- This part drives a hand-turned gear puller: it pushes on the end of a shaft while a tapped yoke climbs it.
- Yoke: M14 × 1.5 thread through a boss 17.5 mm high. The screw enters from above and must wind out again.
- Travel, with the yoke's thread fully engaged: from a point no more than 25 mm below the boss's underside to one at least 100 mm below it.
- Shaft: 60 degree centre holes to DIN 332 form A, A2.5 (2.5 to 5.3 mm across) to A4.
- Drive: an ordinary 17 mm spanner, open or ring.
- Worst load: 20 kN of thrust together with 47 N m of torque.
- Kept in damp vans, oiled now and then.
- 20,000 a year.

The smallest centre hole sets the material. Its seat has 17.2 mm², so 20 kN presses on the point with about 1,160 MPa. I take 42CrMo4, hardened and tempered to 38 HRC, which yields at about 1,080 MPa. That leaves the point's skin no margin, and it needs a proof test.

Travel sets the length. A 102 mm thread starting 19.5 mm above the tip puts the point 19.5 to 104 mm below the boss. The 10 mm nose is smaller than the yoke's thread, so a slight burr won't trap the screw.

At this volume the screw is cold headed in one piece and its thread is rolled. The neck shows the 13 mm rolling diameter. The hexagon, 21.5 mm tall, takes about 3.1 diameters of wire, so a coning blow comes first. A cone and an R0.6 lead from head to neck. The point is turned, and the screw is blackened.

The model, in CadQuery:

```python
"""Forcing screw."""

from math import cos, radians, tan
import cadquery as cq

THREAD_D = 14
NECK_D = 13  # the diameter that the thread is rolled from
POINT_D, POINT_ANGLE = 1.2, 60  # seats in a DIN 332 centre hole
NOSE_D, NOSE_END = 10, 16.5
THREAD_START, THREAD_END = 19.5, 121.5
HEAD_START, SCREW_LENGTH, HEAD_ROOT_R = 126.5, 148, 0.6
HEAD_AF, HEX_CHAMFER = 17, 30  # takes an ISO 691 spanner of 17 mm
POINT_END = (NOSE_D - POINT_D) / 2 / tan(radians(POINT_ANGLE / 2))
NECK_END = HEAD_START - (HEAD_AF - NECK_D) / 2 * tan(radians(HEX_CHAMFER))


def hexagon_section(across_flats, height, base=0):
    """Half the section through the corners of a hexagon that is chamfered at both ends."""
    flat, corner = across_flats / 2, across_flats / 2 / cos(radians(30))
    drop, top = (corner - flat) * tan(radians(HEX_CHAMFER)), base + height
    return [(flat, base), (corner, base + drop), (corner, top - drop), (flat, top), (0, top)]


head = hexagon_section(HEAD_AF, SCREW_LENGTH - HEAD_START, HEAD_START)
# The head's lower chamfer runs on down to the neck
profile = [(0, 0), (POINT_D / 2, 0), (NOSE_D / 2, POINT_END), (NOSE_D / 2, NOSE_END),
           (THREAD_D / 2, THREAD_START), (THREAD_D / 2, THREAD_END), (NECK_D / 2, THREAD_END),
           (NECK_D / 2, NECK_END), *head[1:]]
hexagon = cq.Workplane("XY").polygon(6, HEAD_AF / cos(radians(30))).extrude(SCREW_LENGTH)
screw = (
    cq.Workplane("XZ")
    .polyline(profile)
    .close()
    .revolve(360, (0, 0, 0), (0, 1, 0))
    .edges(cq.selectors.NearestToPointSelector((0, 0, NECK_END)))
    .fillet(HEAD_ROOT_R)
    .intersect(hexagon)
)

result = screw
```
